- Structural body of a wafer box's removable door; 60,000 a year.
- Datum: centre of the front face; depths run into the box. Rim 365 x 307 mm, R13.5.
- Polycarbonate frame: seal ledge 21 mm deep; centring ribs 3 mm inside the rim's outline; latch keepers 151 mm above and below centre.
- Flat cover, 340.6 x 282.6 x 3 mm, flush in front; never pushed from behind.
- Two cams at x ±129 mm, 20 mm hubs ending 14.5 mm deep. Each slides two arms (24 x 3 mm, 10 mm deep) 7.4 mm through the edges.
- Behind: barbed gasket foot 4.7 x 2 mm; 12 x 255 mm spring strip, upright on centre; vent with 14 mm spigot at x -85, 80 mm up.
- 25 wafers (R150, axis 168.5 mm deep, stack 240 mm high) push 103 N outward; seal 56 N; inside pressure 20 mbar.
- -20 to 60 °C, washed.

Wafers and seal push the tray outward between latches 302 mm apart, and the cover must not feel it. Under 100 N, a flat 2.5 mm floor would bow by 5 x 100 x 302³ / (384 x 2300 x 475) = 33 mm.

So I fold the floor. A keel runs down the middle, where the wafers come furthest forward. Two domes beside it rise to 28 mm deep, about 3 mm clear of the wafers. A 3 mm brace wall round them reaches 34 mm. The bow is estimated at 0.9 mm, and the keel stands 2.5 mm behind the cover. The cams have only 0.24 mm of play between floor and cover, so whether the cover feels the bow there is to be tested. 20 mbar adds 2000 Pa x 0.1 m² = 200 N, and the bow grows to about 0.9 x (103 + 56 + 200) / (103 + 56) = 2.0 mm. A keel 1 mm behind the cover would miss by 1 mm, so the keel and the bulkheads across it stand 1.5 mm deeper than that. This leaves the fold 28.5 mm deep instead of 30, and at worst the bow becomes 2.0 x (30 / 28.5)³ = 2.3 mm, which still clears the cover. I ask the spring strip's designer to set its spine 1.5 mm deeper too, on the keel's back at 8 mm, but to keep its wafer seats and end clasps at their present depths and the push at 103 N: moved whole, the strip would have its fingers pressed 6 mm instead of 4.5, and the wafers would push 103 x 6 / 4.5 = 137 N. The test at the cams must include this pressure; if they press on the cover, the brace must be deepened too.

Injection-moulded polycarbonate matches the frame: 365 mm grows 365 x 40 x 0.000065 = 0.95 mm over 40 °C, but the ribs leave only about 0.2 mm. The back is 3.2 mm smaller all round than the rim, to pass between them. The gasket groove's inner wall ends 0.2 mm short of the ledge and stops the door there.

The model, in CadQuery:

```python
"""Door housing. The origin is the centre of the front face; z is the depth behind it, and y points down."""

from math import radians, tan
import cadquery as cq

PLAY, SNUG, DRAFT, FINE_DRAFT = 0.2, 0.04, 1, 0.6
DOOR_W = 365
DOOR_H = 307
DOOR_R = 13.5
WELL_DEPTH = 21
STEP = 3.2
RIB_T = 3
RIM = 12
COVER_T = 3
KEY_X = 129
TRAY_T, TRAY_FLOOR, LEDGE = 2.5, 14.5, RIM + 1.2
TRAY_BACK = TRAY_FLOOR + TRAY_T
SEAL_OUT, SEAL_IN, SEAL_RIB = STEP + 2, STEP + 6, 2  # gasket groove, in from the door's edge
HOOK_W = 12
HOOK_Z = 12
HOOK_X = (-85, 0, 85)
HOOK_Y = (-55, 55)
TIE_X = 102  # two more hooks beside each cam catch in the bulkheads and take the key's pull
HUB_D = 20
LATCH_W = 24
LATCH_T = 3
LATCH_Z = 10
GUIDE_Y = (55, 135)
KEEL_Z, DOME_Z = COVER_T + 2.5, 28  # the keel bows about 2 mm toward the cover
BAY_Z = KEEL_Z + TRAY_T
BAY = [(8, BAY_Z), (40, 20.5), (64, DOME_Z), (104, DOME_Z), (110, TRAY_BACK)]  # the domed inner face
BAY_Y, BRACE_X, BRACE_Z, BULKHEAD_X, BULKHEAD_Y, CLASP_Z = 128.4, 163, 34, 113, 55, 25
VENT = (-85, -80)
VENT_D = 12.8
VENT_Z = DOME_Z + 4
RING_D = 14
CORD = 2
VENT_FLOOR = DOME_Z - TRAY_T
VENT_SEAT = VENT_FLOOR - 1.4 * CORD
GLAND_D = RING_D + 2 * 0.8 * CORD


def slope(angle):
    return tan(radians(angle))


def both_sides(half):
    return [*half, *((-x, z) for x, z in reversed(half))]


def box(x0, x1, y0, y1, z0, z1):
    return cq.Workplane("XY").box(x1 - x0, y1 - y0, z1 - z0, centered=False).translate((x0, y0, z0))


def prism(width, height, start, end, taper=0, radius=0):
    """A rectangle about the z axis, extruded from start and narrowing toward end."""
    sketch = cq.Sketch().rect(width, height)
    if radius:
        sketch = sketch.vertices().fillet(radius)
    body = cq.Workplane("XY").placeSketch(sketch).extrude(abs(end - start), taper=taper)
    if end < start:
        body = body.mirror("XY")
    return body.translate((0, 0, start))


def peg(d, start, end, taper=FINE_DRAFT):
    """A round pin or hole along z, narrowing toward end."""
    high = abs(end - start)
    cone = cq.Solid.makeCone(
        d / 2, d / 2 - high * slope(taper), high, cq.Vector(0, 0, start), cq.Vector(0, 0, end - start)
    )
    return cq.Workplane(obj=cone)


def door_prism(inset, start, end, taper=0):
    """The door's outline, less an inset, as a prism."""
    return prism(DOOR_W - 2 * inset, DOOR_H - 2 * inset, start, end, taper, max(DOOR_R - inset, 4))


def windows():
    """Openings through the door housing for the latch tips and the hooks of cover and retainer, on two of its sides."""
    edge = DOOR_H / 2
    inner = edge - LEDGE - 0.5
    half = HOOK_W / 2 + 0.5
    hook_z = (HOOK_Z - PLAY, TRAY_FLOOR - 0.4)
    latch = LATCH_W / 2 + PLAY
    return [
        *(box(x - latch, x + latch, inner, edge + 1, COVER_T, LATCH_Z + LATCH_T + SNUG) for x in (-KEY_X, KEY_X)),
        *(box(x - half, x + half, inner, edge + 1, *hook_z) for x in HOOK_X),
        *(box(DOOR_W / 2 - LEDGE - 0.5, DOOR_W / 2 + 1, y - half, y + half, *hook_z) for y in HOOK_Y),
        *(box(x - half, x + half, BULKHEAD_Y - 1.2, edge + 1, *hook_z) for x in (-TIE_X, TIE_X)),
        box(-half, half, BAY_Y, edge + 1, CLASP_Z - 3.5, CLASP_Z + PLAY),
    ]


def round_door(section):
    """A section of (inset from the door's edge, depth) led all round the door."""
    x, y, r = DOOR_W / 2, DOOR_H / 2, DOOR_R
    path = (
        cq.Workplane("XY")
        .moveTo(x, 0)
        .vLine(y - r)
        .tangentArcPoint((-r, r))
        .hLine(2 * (r - x))
        .tangentArcPoint((-r, -r))
        .vLine(2 * (r - y))
        .tangentArcPoint((r, -r))
        .hLine(2 * (x - r))
        .tangentArcPoint((r, r))
        .close()
    )
    return cq.Workplane("XZ").polyline([(x - inset, z) for inset, z in section]).close().sweep(path)


def dome(inset=0):
    """All that lies in front of the door's inner face, less an inset."""
    half = [(DOOR_W, -DOOR_W), (DOOR_W, TRAY_BACK), *reversed(BAY)]
    section = cq.Workplane("XZ", origin=(0, DOOR_H / 2, 0)).polyline(both_sides(half)).close()
    if inset:
        section = section.offset2D(-inset, "intersection")
    return section.extrude(DOOR_H)


def make_housing():
    """The door's tray; only its rim shows."""
    tray = (
        door_prism(0, 0, COVER_T)
        .union(door_prism(STEP, COVER_T, TRAY_FLOOR + 0.5))
        .union(door_prism(STEP, TRAY_FLOOR + 0.5, TRAY_BACK + SEAL_RIB, DRAFT))
        .cut(door_prism(RIM, 0, COVER_T, DRAFT))
        .cut(door_prism(LEDGE, COVER_T, TRAY_FLOOR, DRAFT))
    )
    # the edge is cored out between rim and floor
    tray = tray.cut(
        round_door([(-1, TRAY_T), (LEDGE - 3, TRAY_T + 0.2), (LEDGE - 3, TRAY_FLOOR - 0.3), (-1, TRAY_FLOOR - 0.1)])
    )
    # gasket groove; its inner rib stops the door on the frame's ledge
    tray = (
        tray.cut(door_prism(SEAL_OUT, TRAY_BACK, WELL_DEPTH))
        .union(door_prism(SEAL_IN, TRAY_BACK, WELL_DEPTH - PLAY, DRAFT))
        .cut(door_prism(SEAL_IN + SEAL_RIB, WELL_DEPTH, TRAY_BACK, DRAFT))
    )
    # the floor is folded into a keel and two domes, which carry the wafers' push to a deep brace between the latches
    end = BAY_Y + 0.3 + RIB_T
    inside = prism(2 * (BRACE_X - RIB_T), 2 * (end - RIB_T), BRACE_Z, KEEL_Z, FINE_DRAFT, 8 - RIB_T)
    tray = (
        tray.union(prism(2 * BRACE_X, 2 * end, TRAY_BACK, BRACE_Z, FINE_DRAFT, 8))
        .union(prism(2 * BULKHEAD_X, 2 * end, TRAY_FLOOR, KEEL_Z, FINE_DRAFT))
        .cut(inside.cut(dome()))
        .cut(prism(2 * KEY_X, 2 * (BAY_Y + 0.3), KEEL_Z, DOME_Z, FINE_DRAFT).intersect(dome(TRAY_T)))
    )
    bulkhead = prism(2 * BULKHEAD_X, 2, DOME_Z, KEEL_Z, FINE_DRAFT).intersect(dome(TRAY_T / 2))
    for y in (-BULKHEAD_Y, BULKHEAD_Y):
        tray = tray.union(bulkhead.translate((0, y, 0)))
    # a bearing for each cam, and guides beside and skids under each latch arm
    hub = peg(HUB_D + 4.5, TRAY_FLOOR, LATCH_Z - 2).cut(peg(HUB_D + PLAY, LATCH_Z - 2, TRAY_FLOOR))
    for x in (-KEY_X, KEY_X):
        tray = tray.union(hub.translate((x, 0, 0)))
    guide = prism(2 - PLAY, GUIDE_Y[1] - GUIDE_Y[0], TRAY_FLOOR, LATCH_Z, DRAFT).translate(
        (LATCH_W / 2 + (2 + PLAY) / 2, (GUIDE_Y[0] + GUIDE_Y[1]) / 2, 0)
    )
    skid_z = LATCH_Z + LATCH_T + SNUG
    tip = DOOR_H / 2 - STEP - 0.2
    skid = (
        cq.Workplane("XY", origin=(0, 0, skid_z))
        .polyline([(3, HUB_D), (5, HUB_D), (5, GUIDE_Y[1]), (4.7, tip), (3.3, tip), (3, GUIDE_Y[1])])
        .close()
        .extrude(TRAY_FLOOR - skid_z)
    )
    tray = tray.union(
        guide.union(skid)
        .mirror("YZ", union=True)
        .translate((KEY_X, 0, 0))
        .mirror("YZ", union=True)
        .mirror("XZ", union=True)
    )
    # vent port: a collar behind, and in front a bore with a lead-in that squeezes the O-ring
    for collar in (peg(VENT_D + 4, DOME_Z, VENT_Z), peg(GLAND_D + 5, VENT_FLOOR, VENT_SEAT)):
        tray = tray.union(collar.translate((*VENT, 0)))
    for bore in (
        peg(VENT_D, VENT_FLOOR, VENT_Z),
        peg(GLAND_D, VENT_SEAT, VENT_FLOOR),
        peg(GLAND_D + 1, VENT_SEAT, VENT_SEAT + 1, 35),
    ):
        tray = tray.cut(bore.translate((*VENT, 0)))
    for window in windows():
        tray = tray.cut(window).cut(window.rotate((0, 0, 0), (0, 0, 1), 180))
    return tray


result = make_housing()
```
